A plastic crate is set by hand on a robot's deck, often roughly. It rests on two parallel supports, one under each side ledge; this is one of them.

- Datum: the deck's top face, on the crate's centreline.
- Crate: 560 mm long. Its foot is 533 mm wide and hangs 13 mm below the ledges, which reach 297 mm out. The foot must stay clear of the deck.
- The foot needs 2 mm of play each side, and must be guided into place from up to 10 mm off.
- Side guards stand 300 mm out and 23 mm high; the crate must be centred before its ledges come down between them.
- The deck has three holes for M5 screws from below, 281 mm out and 200 mm apart, the middle one 33 mm ahead of the crate's middle.
- Load: 500 N on each support, plus the shock of setting down.
- 300 a year.

The support has one section over its whole length, so it is sawn from bevelled 6061-T6 bar and anodised against scuffing.

The height is 20 mm: the 13 mm foot hangs 7 mm clear of the deck. The width is 25 mm about the screw line, which puts the inner face 268.5 mm out and gives the foot its 2 mm of play.

A 10 x 10 mm bevel on the inner top edge catches a crate that comes down off centre and slides it inward. A crate 10 mm off meets the bevel while its ledges are still 11 mm above the supports, 8 mm over the guards' tops. It leaves the bevel just as the ledges come level with those tops, and they are then 1 mm inside the guards. A flat of 14.5 mm remains for the ledge, and 500 N over about 530 mm of it is below 0.1 MPa.

Three M5 threads from below leave the top unbroken. The bar is 586 mm long. A small blind hole is drilled near each end of the outer face.

CAD program (build123d, mm):

```python
"""Runner. Its bevel looks toward the crate's foot, and centres it before the ledges come down between the guards.

The origin is on the deck's top face at the middle screw, 281 mm out from the crate's centreline, which lies toward -x.
"""

from build123d import *

X, Y, Z = Vector(1, 0, 0), Vector(0, 1, 0), Vector(0, 0, 1)
CUT = Mode.SUBTRACT
EDGE_BREAK = 0.5
RUNNER_W = 25
RUNNER_H = 20
RUNNER_L = 586
RUNNER_SCREWS = (-200, 0, 200)
RUNNER_HOLES = [Vector(RUNNER_W / 2, y, 14) for y in (10 - RUNNER_L / 2, RUNNER_L / 2 - 10)]
LOCATOR_LEAD = 10


def on(point, way):
    """A place with its z along way."""
    way = Vector(way)
    return Plane(Vector(point), x_dir=Y.cross(way) if abs(way.X) > 0.5 else X, z_dir=way).location


def pm(v):
    return -v, v


def rods(d, starts, way, length, mode=Mode.ADD):
    """Cylinders that run from each start along way."""
    with Locations([on(p, way) for p in starts]):
        Cylinder(d / 2, length, align=(Align.CENTER, Align.CENTER, Align.MIN), mode=mode)


def holes(d, starts, way, depth):
    rods(d, starts, way, depth, CUT)


def outline(*corners):
    """A polygon of corners (u, v) or (u, v, radius)."""
    with BuildSketch() as sketch:
        with BuildLine():
            Polyline([c[:2] for c in corners], close=True)
        make_face()
        for u, v, radius in (c for c in corners if len(c) == 3):
            fillet(sketch.vertices().sort_by_distance((u, v, 0))[0], radius)
    return sketch.sketch


def prism(axis, sketch, limits, mode=Mode.ADD):
    """Extrudes a sketch between two limits. Along X it is drawn in (y, z), along Y in (x, z), along Z in (x, y)."""
    low, high = sorted(limits)
    plane = Plane.YZ.offset(low) if axis == X else Plane.XZ.offset(-low) if axis == Y else Plane.XY.offset(low)
    extrude(plane * sketch, high - low, dir=axis, mode=mode)


def cut_corner(x, y, cut, *radius):
    """The two points at which the corner (x, y) is cut off."""
    return [(x, y - cut, *radius), (x - cut, y, *radius)]


RUNNER_SECTION = [(EDGE_BREAK - RUNNER_W / 2, 0), (RUNNER_W / 2 - EDGE_BREAK, 0), (RUNNER_W / 2, EDGE_BREAK), *cut_corner(RUNNER_W / 2, RUNNER_H, EDGE_BREAK),
                  (LOCATOR_LEAD - RUNNER_W / 2, RUNNER_H), (-RUNNER_W / 2, RUNNER_H - LOCATOR_LEAD), (-RUNNER_W / 2, EDGE_BREAK)]

with BuildPart() as runner:
    prism(Y, outline(*RUNNER_SECTION), pm(RUNNER_L / 2))
    holes(5, [(0, y, 0) for y in RUNNER_SCREWS], Z, 10)
    holes(4.2, [(0, y, 0) for y in RUNNER_SCREWS], Z, 14)
    holes(4.2, RUNNER_HOLES, -X, 6)

result = runner.part
```
